This rotor body links a drone's propeller to a magnet ring turning round fixed coils, and must pump cooling air outward. Heights are in mm from the motor's mounting face.
- Propeller: seat at 30, at least 28 across; 12 spigot, 2.5 long; four M3 on a 26 circle, four on 23, 6 deep.
- Steel ring: 90 outside, 87.2 bore, heights 13–22.5, glued.
- Magnets: 42, each 5 wide and 2.5 thick, centred at radius 42.25, heights 13–21; to be evenly spaced.
- Shaft: 10.23 press diameter; 11.7 head, underside at 25.8.
- Bearing's inner ring: 13.8 across, top at 20.8; on it a shim, 13 across, top at 21.
- Fixed parts: bearing tube, 27 across, to 20.8; core seat, radius 25.5–27, to 21; coated core, radius 27–40.5, to 21.2; coils, radius 29.6–39.1, to 23.5.
- Loads: 45 N upward, 2 N m, 100 N from a hand on the edge.
- Rain must stay out of the bearings.
- 1,500 a year.

Ring and shaft must run true to each other, so their seats, an 87.14 mm spigot and a 10.2 mm bore, are finished last in one chucking. The body is turned from 6061-T6 bar, milled and anodised. This alloy resists stress cracking round the press fit.

Eight spokes, 2.5 mm wide, deepen toward the hub. The blind M3 holes stand in line with them. Air passes between the spokes and out through 2.5 mm high rim slots. The spokes' undersides, at 24.5 mm, clear the coils by 1 mm.

One spoke alone under the hand sees 100 × 17 / 8.6 = 198 MPa, below the 240 MPa yield. The strip over an air slot reaches about 210 MPa under a point load at mid-span, so that needs a test.

Forty-two pockets, 5.2 mm wide, leave fingers that space the magnets. A 28 mm skirt overlaps the bearing tube by 3.3 mm against rain. The boss that meets the shim is 13.6 mm across.

The part in CadQuery (millimetres):

```python
"""Bell."""

import math
import cadquery as cq

OUTER_D = 90
SEAT_Z = 30  # propeller seat
RIM_Z = 28
RING_Z, RING_H = 13, 9.5  # black flux ring
RING_TOP_Z = RING_Z + RING_H
EDGE = 0.3  # broken edges and lead-ins
CORE_D = 81
SHEET_T, SHEETS = 0.2, 40
STACK_H = SHEET_T * SHEETS
STACK_Z = RING_Z
STACK_TOP_Z = STACK_Z + STACK_H
POLES = 42
AIR_GAP = 0.5
MAGNET_W = 5
MAGNET_T = 2.5
MAGNET_R = CORE_D / 2 + AIR_GAP + MAGNET_T / 2
RING_BORE = 87.2
SPOKES, SPOKE_W = 8, 2.5
SPOKE_STEP = 360 / SPOKES
SEAT_D = 31
PILOT_D = 12
RIM_R = 42.7  # inside of the top rim
FALL_D = 83.4  # the spokes fall from the seat to this circle
NOSE_R, CORNER_R = 7.5, 3.5  # ends of a window, at the hub and at the rim
VENT_Z, VENT_H, POST_W = 23.5, 2.5, 9  # air slots in the rim, and the posts between them
VENT_END_R, VENT_PATH_R = 8, 48.5  # the slots' ends are arcs of this radius, centred on this circle
PROP_THREAD = 3
PROP_HOLE_H = 6.8
PROP_PATTERNS = ((26, 0), (23, SPOKE_STEP))  # two circles of four holes: diameter, first angle
SPOKE_Z = 24.5  # underside of the spokes
HAUNCH_R, HAUNCH_ANGLE = 28, 30  # inside this radius they deepen toward the hub
SKIRT_Z, SKIRT_BORE = 17.5, 83  # lowest face of the bell
SPIGOT_D = RING_BORE - 0.06  # glue gap: the flux ring slides on cold, up to its shoulder
POCKET_W = MAGNET_W + 0.2  # the fingers between these pockets space the magnets
LIP_BORE, RECESS_Z = 28, 21.8  # water lip over the bearing tube
BOSS_D, BOSS_Z = 13.6, 21  # bears on the shim over the bearing's inner ring
HUB_BORE, HEAD_Z = 10.2, 25.8  # reamed seat of the shaft and the step under its head


def polar(radius, angle):
    a = math.radians(angle)
    return cq.Vector(radius * math.cos(a), radius * math.sin(a), 0)


def window_points():
    """One window, which lies along +x: nose, ends of a spoke's flank, end of the corner; all on the +y side."""
    half = SPOKE_STEP / 2
    nose = (NOSE_R + SPOKE_W / 2) / math.sin(math.radians(half))
    corner = polar(RIM_R - CORNER_R, half - math.degrees(math.asin((CORNER_R + SPOKE_W / 2) / (RIM_R - CORNER_R))))
    across = polar(1, half + 90)
    return cq.Vector(nose - NOSE_R, 0, 0), cq.Vector(nose, 0, 0) + across * NOSE_R, corner + across * CORNER_R, corner.normalized() * RIM_R


def window(bottom, top):
    nose, flank_in, flank_out, rim = window_points()
    return (
        cq.Workplane("XY", origin=(0, 0, bottom))
        .moveTo(flank_in.x, flank_in.y)
        .lineTo(flank_out.x, flank_out.y)
        .tangentArcPoint((rim.x, rim.y), relative=False)
        .threePointArc((RIM_R, 0), (rim.x, -rim.y))
        .tangentArcPoint((flank_out.x, -flank_out.y), relative=False)
        .lineTo(flank_in.x, -flank_in.y)
        .threePointArc((nose.x, 0), (flank_in.x, flank_in.y))
        .close()
        .extrude(top - bottom)
    )


def vent_sweep():
    """Angle between the centres of an air slot's two ends."""
    r = OUTER_D / 2
    end = math.acos((VENT_PATH_R ** 2 + r ** 2 - VENT_END_R ** 2) / (2 * VENT_PATH_R * r))
    return SPOKE_STEP - 2 * math.degrees(math.asin(POST_W / 2 / r) + end)


def kidney(radius, sweep, width):
    """A slot with round ends, bent about the axis and centred on +x."""
    half = sweep / 2
    inner, outer = radius - width / 2, radius + width / 2
    start = polar(inner, -half)
    end_tip = polar(radius, half) + polar(width / 2, half + 90)
    start_tip = polar(radius, -half) + polar(width / 2, -half - 90)
    return (
        cq.Workplane("XY", origin=(0, 0, VENT_Z))
        .moveTo(start.x, start.y)
        .threePointArc((inner, 0), polar(inner, half).toTuple()[:2])
        .threePointArc(end_tip.toTuple()[:2], polar(outer, half).toTuple()[:2])
        .threePointArc((outer, 0), polar(outer, -half).toTuple()[:2])
        .threePointArc(start_tip.toTuple()[:2], (start.x, start.y))
        .close()
    )


def between_spokes(tool):
    """Copies of a tool that lies along +x, one in each gap between the spokes."""
    return (
        cq.Workplane("XY")
        .polarArray(0, SPOKE_STEP / 2, 360, SPOKES)
        .eachpoint(lambda loc: tool.val().moved(loc))
    )


r = OUTER_D / 2
haunch_foot = HAUNCH_R - (SPOKE_Z - SKIRT_Z) / math.tan(math.radians(HAUNCH_ANGLE))
bell = (
    cq.Workplane("XZ")
    .polyline([
        (PILOT_D / 2 + EDGE, SEAT_Z), (SEAT_D / 2, SEAT_Z), (FALL_D / 2, RIM_Z), (r - EDGE, RIM_Z), (r, RIM_Z - EDGE),  # seat, falling spokes, rim
        (r, RING_TOP_Z), (SPIGOT_D / 2, RING_TOP_Z), (SPIGOT_D / 2, SKIRT_Z + EDGE), (SPIGOT_D / 2 - EDGE, SKIRT_Z),  # spigot
        (SKIRT_BORE / 2, SKIRT_Z), (SKIRT_BORE / 2, SPOKE_Z), (HAUNCH_R, SPOKE_Z), (haunch_foot, SKIRT_Z),  # room for the coils
        (LIP_BORE / 2, SKIRT_Z), (LIP_BORE / 2, RECESS_Z), (BOSS_D / 2, RECESS_Z), (BOSS_D / 2, BOSS_Z),  # water lip and boss
        (HUB_BORE / 2, BOSS_Z), (HUB_BORE / 2, HEAD_Z - EDGE), (HUB_BORE / 2 + EDGE, HEAD_Z), (PILOT_D / 2, HEAD_Z), (PILOT_D / 2, SEAT_Z - EDGE),
    ])
    .close()
    .revolve(360, (0, 0, 0), (0, 1, 0))
)

# Windows: they leave a ledge at the rim, and go right through nearer the hub
bell = bell.cut(between_spokes(window(VENT_Z, SEAT_Z)))
near_hub = cq.Workplane("XY").circle((HAUNCH_R + SKIRT_BORE / 2) / 2).extrude(VENT_Z)
bell = bell.cut(between_spokes(window(SKIRT_Z, VENT_Z).intersect(near_hub)))

# Air slots in the rim
bell = bell.cut(between_spokes(kidney(VENT_PATH_R, vent_sweep(), 2 * VENT_END_R).extrude(VENT_H)))

# Magnet pockets
bell = bell.cut(
    cq.Workplane("XY", origin=(0, 0, SKIRT_Z))
    .polarArray(MAGNET_R, 0, 360, POLES)
    .rect(2 * MAGNET_T, POCKET_W)
    .extrude(STACK_TOP_Z - SKIRT_Z)
)

# Propeller screws
for circle, first in PROP_PATTERNS:
    bell = bell.cut(
        cq.Workplane("XY", origin=(0, 0, SEAT_Z))
        .polarArray(circle / 2, first, 360, 4)
        .circle(PROP_THREAD / 2)
        .extrude(-PROP_HOLE_H)
    )

result = bell
```
